This part closes the open underside of a survey drone's frame and must stiffen it against arm moments of 13.8 N m; 20,000 are needed a year. With x and y from the body's centre, nose toward -y, and z from the arms' plane, it meets the frame's rim at z = -14, six bosses for 2.9 mm screws, those at (±40, -56) and (±40, 62) ending at z = -14 and those at (±17, -114) at z = -19, and M3 threads in the arm roots, whose undersides lie at z = -11, at 31 and 45 mm inboard of pins at (±85, -134) and (±82, 130), 10.4 mm either side of arms that point 31.5 degrees ahead of and 35.5 behind sideways. It clears leg sockets from x = 32 outward, y = ±26, holds on its centreline 9 mm cameras at y = 56 and 120, a 24 x 11 mm range sensor at 98 and 12 mm fittings at 6 and -88, with two more at (±13, -40), and lets rain out. The rim spans x = ±62 and y = -130 to 140, where it is 60 mm wide, and runs out along each arm in a stub 34.4 mm wide that ends 22 mm inboard of the pin.

To stiffen the frame, the cover must be clamped to the arm roots as well as the rim. I mould it in PA6-GF30, which is stiff and takes all these openings in one shot.

A 2 mm plate follows the rim. Sixteen posts, 7 mm across and 3 mm high, reach up to the arm roots, so the M3 screws clamp solid material and don't bend the plate.

Down the middle the plate sinks into a dish whose floor lies 5 mm lower inside. That gives the cameras, sensor and lights depth behind the wall. The dish's sides lean 10 degrees, and every hole points along the mould's opening, so no slides are needed.

Water gathers in the dish and leaves by four 5 mm holes, two toward each end. A lean holds some back beyond them, up to 3.5 mm deep at the front wall at 10 degrees nose down, and this runs out when the aircraft stands level. The leg sockets pass through two side cut-outs that start at x = 30.5.

The model, in CadQuery:

```python
"""Belly cover."""

import math
import cadquery as cq

SIDES = (1, -1)
WALL, DRAFT = 2, 1  # moulded shells
CORNER_R = WALL / 2
CLEAR = {2: 2.4, 2.2: 2.6, 2.5: 2.9, 2.9: 3.4, 3: 3.4}
BELLY_Z = -21
RIM_Z = -14
FRAME_X = 62
FRAME_NOSE_Y = -130
FRAME_TAIL = (30, 140)
BELLY_SCREWS, DISH_SCREW = [(40, -56), (-40, -56), (40, 62), (-40, 62)], (17, -114)
BELLY_DISH, DISH_R = [(22, -124), (22, -96), (27, -84), (27, 88), (20, 100), (20, 130)], 4
DISH_DRAINS, DISH_DRAIN_D = [(13, -101), (13, 122)], 5  # rain that passes the hinge roots, and what condenses, leaves at both ends of the dish
PAYLOAD_HOLE_Y = -88
EYE_D = 9
RANGER = (24, 11)
BELLY_EYES_Y, BELLY_RANGER_Y, BELLY_BEACON_Y, WORK_LIGHT = (56, 120), 98, 6, (13, -40)  # the cameras look down behind the sweep of the gimbal that hangs under the nose
BEACON_D = 12
FRONT_PIN, FRONT_SWEEP = (85, -134), 31.5
REAR_PIN, REAR_SWEEP = (82, 130), 35.5
STUB_END = -22
STUB_HALF = 17.2
CHEEK_H = 22
CHEEK_Y = 10.4
CHEEK_SCREWS = (-31, -45)
CHEEK_POST_D = 7  # the belly cover closes the frame to a box, and is screwed to each hinge root on four posts
SHOULDER_X = 88
LEG_HALF = 26
LEG_FLANGE_X = 31


def paired(points):
    """Each point and its mirror image across x = 0."""
    return [(side * p[0], *p[1:]) for p in points for side in SIDES]


def mirrored(half):
    """The corners of an outline from those on its +x side."""
    return [*half, *[(-c[0], *c[1:]) for c in reversed(half)]]


def level(z):
    return cq.Workplane("XY", origin=(0, 0, z))


ARMS = [(-FRONT_SWEEP, FRONT_PIN), (180 + FRONT_SWEEP, (-FRONT_PIN[0], FRONT_PIN[1])),
        (REAR_SWEEP, REAR_PIN), (180 - REAR_SWEEP, (-REAR_PIN[0], REAR_PIN[1]))]


def on_stub(arm, x, y):
    heading, pin = ARMS[arm]
    c, s = math.cos(math.radians(heading)), math.sin(math.radians(heading))
    return pin[0] + x * c - y * s, pin[1] + x * s + y * c


def stub_meets(arm, edge, axis, value):
    """Where a stub's side meets the line x = value (axis 0) or y = value (axis 1)."""
    a, b = on_stub(arm, 0, edge), on_stub(arm, 1, edge)
    return on_stub(arm, (value - a[axis]) / (b[axis] - a[axis]), edge)


FRAME_PLAN = mirrored([(*stub_meets(0, -STUB_HALF, 1, FRAME_NOSE_Y), 8), on_stub(0, STUB_END, -STUB_HALF), on_stub(0, STUB_END, STUB_HALF),
                       (*stub_meets(0, STUB_HALF, 0, FRAME_X), 5), (*stub_meets(2, -STUB_HALF, 0, FRAME_X), 5), on_stub(2, STUB_END, -STUB_HALF),
                       on_stub(2, STUB_END, STUB_HALF), (*on_stub(2, STUB_END - 13, STUB_HALF), 3), (*FRAME_TAIL, 8)])
ROOT_SCREWS = [on_stub(arm, x, side * CHEEK_Y) for arm in range(4) for x in CHEEK_SCREWS for side in SIDES]


def dish(z):
    """The rounded outline of the dish at this height, ready to extrude."""
    wire = cq.Wire.makePolygon([cq.Vector(x, y, z) for x, y in mirrored(BELLY_DISH)], close=True)
    return level(z).newObject([wire.fillet2D(DISH_R, wire.Vertices())]).toPending()


def belly_room():
    return dish(RIM_Z).extrude(BELLY_Z + WALL - RIM_Z, taper=10).faces("<Z").edges().fillet(CORNER_R)


under = RIM_Z - WALL
cover = level(under).polyline([c[:2] for c in FRAME_PLAN]).close().extrude(WALL)
for x, y, radius in [c for c in FRAME_PLAN if len(c) > 2]:
    corner = cq.selectors.NearestToPointSelector((x, y, under + WALL / 2))
    cover = cover.edges("|Z").edges(corner).fillet(radius)

cover = cover.union(dish(under).offset2D(3).extrude(BELLY_Z - under, taper=10))
dish_root = cover.faces("|Z").faces(">Z[1]").val().innerWires()[0]
cover = cover.newObject(dish_root.Edges()).fillet(CORNER_R)
cover = cover.cut(belly_room())

# room for the leg sockets
socket_x0 = LEG_FLANGE_X - 0.5
cover = cover.cut(
    level(BELLY_Z)
    .pushPoints(paired([((socket_x0 + SHOULDER_X) / 2, 0)]))
    .rect(SHOULDER_X - socket_x0, 2 * LEG_HALF + 1)
    .extrude(RIM_Z - BELLY_Z)
    .edges("|Z")
    .fillet(3)
)

cover = cover.union(level(RIM_Z).pushPoints(ROOT_SCREWS).circle(CHEEK_POST_D / 2).extrude(-CHEEK_H / 2 - RIM_Z, taper=DRAFT))
cover = cover.cut(
    level(BELLY_Z)
    .pushPoints([*ROOT_SCREWS, *BELLY_SCREWS, *paired([DISH_SCREW])])
    .circle(CLEAR[3] / 2)
    .extrude(-BELLY_Z)
)

openings = (
    level(BELLY_Z)
    .pushPoints([(0, y) for y in BELLY_EYES_Y])
    .circle(EYE_D / 2 + 0.2)
    .extrude(WALL)
    .pushPoints([(0, BELLY_BEACON_Y), (0, PAYLOAD_HOLE_Y), *paired([WORK_LIGHT])])
    .circle(BEACON_D / 2 + 0.2)
    .extrude(WALL)
    .pushPoints([(0, BELLY_RANGER_Y)])
    .slot2D(RANGER[0] + 0.4, RANGER[1] + 0.4)
    .extrude(WALL)
    .pushPoints(paired(DISH_DRAINS))
    .circle(DISH_DRAIN_D / 2)
    .extrude(WALL)
)

result = cover.cut(openings)
```
